On the bridge of a glue-dispensing robot a carriage plate runs behind this cover, while two bars reach forward past it, one above and one below; the cover is to keep fingers and hot melt off the rails and belt. From the bridge's centre (x, z) and the columns' front faces (y, rearward), it rests on two end blocks that span x ±199 to ±219.7, with faces at y 4.2 and M4 threads at x ±212, z ±22.5. The bars fill z ±40.5 to ±49, the bridge's top and bottom walls begin at z ±50 and have their front edges at y 3, the moving plate's front is at y 6, the rear edges of the Z unit that the bars carry pass at y -4, the columns stand at x ±220, and 300 covers a year are needed.

The bars leave a band 81 mm high, and there is 1.8 mm between the end blocks' faces and the moving plate. That rules out edges folded rearward. Folded forward, they would have 7 mm before the Z unit, but they would catch glue and stand in the scraper's way. So the cover is a flat sheet, 434 x 78 mm, with 1.5 mm to each bar and 3 mm to each column.

I cut it by laser from 1.2 mm stainless 304. Left bare, it has no paint to lose when hardened glue is scraped off. The outer edges are broken because hands meet them, and four 4.5 mm holes take the screws.

The price of a flat sheet is its 398 mm free span. Taken as clamped at both ends, about 12 N in the middle bends it 1.8 mm, onto the moving plate. It keeps out drips, but it is not a surface to lean on.

It does not keep out every finger. Between its edges and the bridge's walls two slots stay open, each 11 mm high, and a fingertip in one can be struck by a bar or the moving plate at up to 500 mm/s. A taller cover can't close them, because each bar needs 8.5 mm of its slot. So I have asked the robot's lead designer for a guard around all that moves, which sweeps x ±240, y -340 to 105 and reaches up to z 186. The control panel with the emergency stop stays outside it. The guard's door stays locked while the axes move, because the carriage has no brake and coasts when its power is cut. The door's switch has two contacts, one in series with each contact of the emergency stop, so that the axes have no power while the door is open. Nobody may run the robot before this guard is fitted. The cover needs no change for it.

The part in OpenSCAD (millimetres):

```openscad
/*
Beam cover.

x is the brief's x, and y runs up, as the brief's z does. z runs forward from 42 behind the columns' front faces: the brief's y is 42 - z.
*/

$fn = 96;

THIN = 1.2;
EDGE_BREAK = 0.3;
CLEAR_4 = 4.5;
BEAM_FRONT = 3;
X_FLOOR = 42;
X_COVER_HALF = 217;
X_COVER_WIDE = 39;
X_COVER_SCREW = [212, 22.5];
BEAM_W = X_FLOOR - BEAM_FRONT;  // front
CORNER_R = 1;
eps = 0.01;

// The corners of a rectangle, from its half sides.
module grid(dx, dy, z) {
    for (i = [-1, 1], j = [-1, 1])
        translate([i * dx, j * dy, z]) children();
}

// A round post with both its ends' edges broken.
module post(r, h, edge) {
    cylinder(r1 = r - edge, r2 = r, h = edge);
    translate([0, 0, edge]) cylinder(r = r, h = h - 2 * edge);
    translate([0, 0, h - edge]) cylinder(r1 = r, r2 = r - edge, h = edge);
}

module cover() {
    difference() {
        hull()
            grid(X_COVER_HALF - CORNER_R, X_COVER_WIDE - CORNER_R, BEAM_W - THIN)
                post(CORNER_R, THIN, EDGE_BREAK);
        grid(X_COVER_SCREW[0], X_COVER_SCREW[1], BEAM_W - THIN - eps)
            cylinder(d = CLEAR_4, h = THIN + 2 * eps);
    }
}

cover();
```
